- This rail carries one leg of a walking exoskeleton beside the wearer's waist, and sets the hip's place fore and aft.
- Datum: hip axis at the third setting from the front; x runs rearward.
- Rear: a cross bar's face at x = 146, 72 mm high. It has two 5 mm pins 22 mm apart, 8 mm proud, and two M6 clearance holes 48 mm apart, all on one vertical line.
- A carriage 70 mm long, cut to suit the rail, slides from 22 mm ahead of the datum to 33 mm behind, in steps of 11 mm. A 5 mm plunger locks it from above. A 4 mm pin on its inner side, 2.5 mm proud, limits the travel.
- Front: the waist belt's clamp at x = -71, with two M4 screws 15 mm apart. A corner cover needs one M4 screw at x = 137.
- Load: 100 N sideways at the foot, 1,049 mm below the rail.
- Light weight matters. 100 a year.

A side push at the foot twists this rail with 100 N x 1.049 m = 105 N m. An open channel would be weak in twist, so I keep the bar solid, 28 mm high and 22 mm thick. The shear is about 35 MPa. Even four times that beside a cross hole stays well under the 275 MPa yield of 6061-T6.

It is milled from plate and hard anodised, since the carriage slides on it. The rear end spreads to a foot 68 mm high and 18 mm thick, which gives the M6 threads their 48 mm spacing. A 12 mm radius leads into it.

Six 5.1 mm holes, 11 mm apart, take the plunger. A groove 59 mm long and 3 mm deep on the inner face gives the stop pin its 55 mm of travel. At the front the bar is cut back from outside to 10 mm, so the belt and its clamp lie in the step.

The model, in FreeCAD:

```python
"""Depth rail. Solid, since every side load on the leg twists it."""

import math
import FreeCAD as App
import Part
from FreeCAD import Vector

UP = Vector(0, 0, 1)
PLUS_X = Vector(1, 0, 0)
PLUS_Y = Vector(0, 1, 0)
PITCH = {2: 0.4, 2.5: 0.45, 3: 0.5, 4: 0.7, 5: 0.8, 6: 1, 8: 1.25, 10: 1.5}
PLAY = 0.1  # slides
SLIP_HOLE = {3: 3.02, 4: 4.02, 5: 5.05}


def settings(travel, step):
    """The whole steps within a slide's travel."""
    return range(step * math.ceil(travel[0] / step), travel[1] + 1, step)


HIP_X = 201
DEPTH_TRAVEL = (-33, 22)
INDEX_STEP = 11
HIP_PLATE_T = 13.5
BEAM_Y = 146
DEPTH_RAIL_T, DEPTH_RAIL_HALF, DEPTH_RAIL_FRONT, DEPTH_FOOT, DEPTH_SCREWS, DEPTH_DOWELS = 22, 14, -78, (18, 34), (24, -24), (11, -11)
RAIL_NOSE = -59
NOSE_T = 10
BELT_SCREW_Y = -71
BELT_SCREWS = (7.5, -7.5)
DEPTH_RAIL_X = HIP_X - HIP_PLATE_T
PLUNGER_X = 173


def layer(corners, z0, z1):
    """Extrudes a polygon with rounded corners (x, y, radius) between two heights."""
    points = [Vector(x, y, z0) for x, y, radius in corners]
    solid = Part.Face(Part.makePolygon([*points, points[0]])).extrude(Vector(0, 0, z1 - z0))
    for x, y, radius in corners:
        if radius:
            middle = Vector(x, y, (z0 + z1) / 2)
            solid = solid.makeFillet(radius, [e for e in solid.Edges if e.CenterOfMass.distanceToPoint(middle) < 1e-3])
    return solid


def slot(x, y, length, width, z0, z1):
    """A round-ended slot along x between two heights."""
    reach, r = (length - width) / 2, width / 2
    a, b = Vector(x - reach, y - r, z0), Vector(x + reach, y - r, z0)
    c, d = Vector(x + reach, y + r, z0), Vector(x - reach, y + r, z0)
    wire = Part.Wire([
        Part.LineSegment(a, b).toShape(),
        Part.Arc(b, Vector(x + length / 2, y, z0), c).toShape(),
        Part.LineSegment(c, d).toShape(),
        Part.Arc(d, Vector(x - length / 2, y, z0), a).toShape(),
    ])
    return Part.Face(wire).extrude(Vector(0, 0, z1 - z0))


def bore(part, points, face, *steps):
    """Stepped holes into a face that looks along `face`: steps of (diameter, depth)."""
    for point in points:
        for diameter, depth in steps:
            part = part.cut(Part.makeCylinder(diameter / 2, depth, Vector(*point), face * -1))
    return part


def tapped(part, points, face, size, depth, blind=False):
    """Tapped holes; the core hole of a blind one goes three pitches on."""
    return bore(part, points, face, (size, depth), *([(size - PITCH[size], depth + 3 * PITCH[size])] if blind else []))


CORNER_SCREW = (BEAM_Y - DEPTH_FOOT[0] / 2, 0)

foot, half = BEAM_Y + PLAY / 2 - DEPTH_FOOT[0], DEPTH_RAIL_HALF
upper = [(BEAM_Y + PLAY / 2, DEPTH_FOOT[1], 0), (foot, DEPTH_FOOT[1], 3), (foot, half, 12), (DEPTH_RAIL_FRONT, half, 2)]
rail = layer([*upper, *((x, -y, radius) for x, y, radius in reversed(upper))], -DEPTH_RAIL_T, 0)
rail = rail.cut(slot(-sum(DEPTH_TRAVEL) / 2, 0, DEPTH_TRAVEL[1] - DEPTH_TRAVEL[0] + 4, 4.2, -DEPTH_RAIL_T, 3 - DEPTH_RAIL_T))
rail = bore(rail, [(-step, half, PLUNGER_X - DEPTH_RAIL_X) for step in settings(DEPTH_TRAVEL, INDEX_STEP)], PLUS_Y, (5.1, 2 * half))
rail = tapped(rail, [(BEAM_Y + PLAY / 2, y, -DEPTH_RAIL_T / 2) for y in DEPTH_SCREWS], PLUS_X, 6, 12, blind=True)
rail = bore(rail, [(BEAM_Y + PLAY / 2, y, -DEPTH_RAIL_T / 2) for y in DEPTH_DOWELS], PLUS_X, (SLIP_HOLE[5], 10))
rail = rail.cut(Part.makeBox(RAIL_NOSE - DEPTH_RAIL_FRONT, 2 * half, DEPTH_RAIL_T - NOSE_T, Vector(DEPTH_RAIL_FRONT, -half, NOSE_T - DEPTH_RAIL_T)))
rail = tapped(rail, [(x, y, 0) for x, y in (CORNER_SCREW, *((BELT_SCREW_Y, y) for y in BELT_SCREWS))], UP, 4, DEPTH_RAIL_T)

result = rail.removeSplitter()
Part.show(result)
```
